This is the base of a line pallet that brings one small part to a test head; 100 are needed a year, all interchangeable. It rides on two 25 mm belts, 190 mm apart between centres, in a track 230 mm wide. Datum: the pallet's centre, on the belts' surface. Above both edges run hold-down bars that reach 6 mm in from the track's walls; the front bar's underside is 10.5 mm up, the rear one's only 7.5 mm, so that a pallet turned round can't enter. Two taper pins, 180 mm apart and 20 mm behind the centre, rise into hardened bushes of 12 mm outside diameter and lift with 100 N. The part's holder sits on top, with two M6 screws 120 mm apart on the centre line along the track, and two 6 mm dowels, also 120 mm apart, 30 mm in front of them. Pallets queue every 235 mm.

Interchangeable pallets need flat stock and one hole jig. I take 10 mm 6061 tooling plate at its own thickness and mill only outline and rebate; all seats are reamed in the same jig.

At 228 mm the plate has 1 mm a side in the track. At 200 mm long it leaves 35 mm between queued pallets. Corners of 10 mm radius help it enter the next track.

Along the rear edge a rebate 7 mm wide and 3 mm deep passes under the low bar with 0.5 mm to spare. The full-height front edge would hit that bar, so a reversed pallet stops.

The bushes sit in 12 mm bores, with 4 mm of metal left to the ends. Two 6 mm dowel seats, 30 mm in front of the M6 threads, locate the holder. When the pins lift, bending at their row, where the two bores leave 176 mm of the width, is only 100 x 222/4 divided by 176 x 10²/6, or 1.9 MPa.

The part in CadQuery (millimetres):

```python
"""Pallet plate."""

import cadquery as cq

LINE_W = 230
PALLET = (200, LINE_W - 2, 10)
GUIDE_BAR = (6, 12)
KEY_STEP = 3
LOCATOR_Y = 20
PIN_BUSH = (8, 12)


def pair(a, b=0, at=(0, 0)):
    return [(at[0] + i * a / 2, at[1] + i * b / 2) for i in (-1, 1)]


PALLET_SCREWS = pair(120)
PALLET_DOWELS = pair(120, 0, (0, -30))
PINS = pair(180, 0, (0, LOCATOR_Y))


def seat(plate, places, d, lead_in=0.4):
    """A fitting bore, H7, with its lead-in."""
    return plate.pushPoints(places).cskHole(d, d + 2 * lead_in, 90)


key = cq.Workplane(
    "XY", origin=(0, PALLET[1] / 2 - GUIDE_BAR[0] - 1, PALLET[2] - KEY_STEP)
).box(PALLET[0], PALLET[1] / 2, KEY_STEP, centered=(True, False, False))

plate = (
    cq.Workplane("XY")
    .box(*PALLET, centered=(True, True, False))
    .edges("|Z")
    .fillet(10)
    .cut(key)
    .faces(">Z")
    .workplane(origin=(0, 0, PALLET[2]))
    .pushPoints(PALLET_SCREWS)
    .hole(6)
)
plate = seat(plate, PALLET_DOWELS, 6)
plate = seat(plate, PINS, PIN_BUSH[1])

result = plate
```
